When the screw of a moulding machine pushes melt into the mould, a loose ring near its tip must stop the melt from flowing back. While the screw turns to melt the next shot, the same ring must let melt through to the front.

The ring slides in a nitrided barrel of 40 mm bore, round a 21 mm stem. Behind it is a flat, hardened seat whose face has an outside diameter of 34 mm. In front are three wings, 38 mm across and 6 mm wide on a 21.5 mm core, that stop the ring and let melt pass between them. Seat and wings are 37 mm apart. Melt arrives through the annulus between a 35 mm screw root and the barrel, 294 mm².

Injection pressure reaches 192 MPa, with melt at about 300 °C. The screw turns at up to 275 rpm. Need: 1,500 a year.

Pressure shuts this valve. When the screw moves forward, melt pushes the ring back with up to 192 x 546 mm² = 105 kN. It lands on the seat between 30 and 34 mm, about 201 mm², which gives 520 MPa. Hardened H13 takes that and keeps its strength at melt temperature. The ring is turned, then hardened and ground.

The outside is 39.94 mm, so 0.03 mm remains all round. That lets the ring slide and leaves the melt only a thin gap, 32 mm long, to leak through.

The 30 mm bore is a compromise. It leaves at most 0.785 x (30² - 21.5²) - 3 x 6 x 4.25 = 267 mm² between the wings, less than the 294 mm² the melt arrives through, but a larger bore would narrow the 2 mm seat.

A 32 mm length gives 5 mm of lift, which opens 3.14 x 30 x 5 = 471 mm² at the seat.

CAD program (FreeCAD, mm):

```python
"""Check ring."""

import FreeCAD as App
import Part
from FreeCAD import Vector

PLAY = 0.06  # running and sliding fits
BARREL_BORE = 40
TIP_RING = 32
TIP_RING_BORE = 30
EDGE = 0.5

ring = Part.makeCylinder((BARREL_BORE - PLAY) / 2, TIP_RING)
ring = ring.makeChamfer(EDGE, [e for e in ring.Edges if isinstance(e.Curve, Part.Circle)])
ring = ring.cut(Part.makeCylinder(TIP_RING_BORE / 2, TIP_RING + 2, Vector(0, 0, -1)))

result = ring
Part.show(result)
```
